Housing of a robot's tilting camera. Datum: the tilt axis at the head's middle plane; x forward, y left, z up.

- Inside on the right, a pivot block seats at y = -39: 40 x 26 mm, its height tapering from 26 mm at x ±6 to 10 mm at the ends, 39 mm deep with its motor, M3 threads at x ±16. Its 14.5 mm collar passes out through the wall.
- The bracket's face is at y = -45.6. It reaches 13 mm ahead of the axis and 13.5 above and below, and runs backward. Leave 1.5 mm there for a trim band.
- Camera looking forward: 30 x 30 x 9 mm, 14 mm lens 2.8 mm proud, M3 threads 11.5 above and below.
- A round window, 96 x 3 mm, closes the front. A lead enters there at y -12, z -31, in a 5 mm hole.
- A Hall switch, 8 x 8 mm, seats at (-15, -36, -15).
- A removable lid at the back, held by two M3 screws.
- The head tilts from 45 degrees down to 90 up. The pivot slips at 0.7 N m. Rain. 40 a year.

Pads, bosses and a closed front inside one drum would need a mould with side cores. At 40 a year I sinter it from PA12 instead.

The radius is 44 mm, which leaves 1.6 mm to the bracket. With a 2.5 mm wall the bore is 83 mm, open at the back so that pivot and camera go in that way. The motor ends on the middle plane, 4 mm behind the camera.

On the right the wall grows into a flat pad at y = -39, so the block sits square. It is 5 mm thick there and takes countersunk screws from outside. A small raised pad holds the switch.

The front wall is 3 mm, just deeper than the lens. A flange of 47 mm radius backs the window. It is wider than the bracket allows, but starts 24 mm ahead of the axis, and the bracket's corners swing within 19.

Two bosses at the rear take threaded inserts for the lid.

CAD program (CadQuery, mm):

```python
"""Head shell. The origin is on the tilt axis; the pivot sits on a pad inside its right wall."""

import math
import cadquery as cq

CLEAR = {2: 2.4, 2.5: 2.9, 3: 3.4, 4: 4.5, 5: 5.5, 6: 6.6}
SUNK_HEAD = 2.24  # ISO 10642: head diameter over thread diameter
HOME_SWITCH = (8, 8, 3)
LENS_D = 14
CAMERA_SCREW = 11.5
FACE_WALL = 3
PIVOT_SCREW = 16
HEAD_R = 44
HEAD_X = (-72, 26)
HEAD_WALL = 2.5
HEAD_PAD = 39
WINDOW_R = 48
HEAD_LEAD = (-12, -31)
HEAD_SCREWS = [(0, 37), (0, -37)]
TILT_RANGE = (-45, 90)
HOME_R = 21


def polar(r, angle):
    return (r * math.cos(math.radians(angle)), r * math.sin(math.radians(angle)))


def side(y):
    """A workplane that looks toward -y."""
    return cq.Workplane("XZ", origin=(0, y, 0))


def end(x):
    """A workplane that looks toward +x."""
    return cq.Workplane("YZ", origin=(x, 0, 0))


CAMERA_SCREWS = [(0, CAMERA_SCREW), (0, -CAMERA_SCREW)]
PIVOT_SCREWS = [(s * PIVOT_SCREW, 0) for s in (1, -1)]
TILT_SWITCH, TILT_SEAT = polar(HOME_R, 180 - TILT_RANGE[0]), 36

back, front = HEAD_X
bore_r = HEAD_R - HEAD_WALL

shell = (
    cq.Workplane("XY")
    .polyline([
        (back, bore_r),
        (back, HEAD_R),
        (front - 2, HEAD_R),
        (front - 2, WINDOW_R - 1),
        (front, WINDOW_R - 1),
        (front, 0),
        (front - FACE_WALL, 0),
        (front - FACE_WALL, bore_r),
    ])
    .close()
    .revolve(360, (0, 0, 0), (1, 0, 0))
)

# pivot pad, sunk 0.5 into the wall
pad_r = bore_r + 0.5
pad_z = math.sqrt(pad_r**2 - HEAD_PAD**2)
pivot_pad = (
    end(-PIVOT_SCREW - 6)
    .moveTo(-HEAD_PAD, -pad_z)
    .threePointArc((-pad_r, 0), (-HEAD_PAD, pad_z))
    .close()
    .extrude(front - 1 + PIVOT_SCREW + 6)
)
bosses = end(back).pushPoints(HEAD_SCREWS).circle(5).extrude(8)
switch_pad = (
    side(-TILT_SEAT)
    .center(*TILT_SWITCH)
    .rect(*HOME_SWITCH[:2])
    .extrude(HEAD_PAD + 0.5 - TILT_SEAT)
)

result = (
    shell.union(pivot_pad)
    .union(bosses)
    .union(switch_pad)
    .cut(end(back).pushPoints(HEAD_SCREWS).circle(2).extrude(5))
    .cut(side(-HEAD_PAD).circle(17 / 2).extrude(HEAD_R - HEAD_PAD))
    .copyWorkplane(side(-HEAD_R))
    .pushPoints(PIVOT_SCREWS)
    .cskHole(CLEAR[3], SUNK_HEAD * 3, 90, depth=HEAD_R - HEAD_PAD)
    .cut(end(front - FACE_WALL).circle((LENS_D + 1) / 2).extrude(FACE_WALL))
    .cut(end(front - FACE_WALL).pushPoints([HEAD_LEAD]).circle(5 / 2).extrude(FACE_WALL))
    .copyWorkplane(end(front))
    .pushPoints(CAMERA_SCREWS)
    .cskHole(CLEAR[3], SUNK_HEAD * 3, 90, depth=FACE_WALL)
)
```
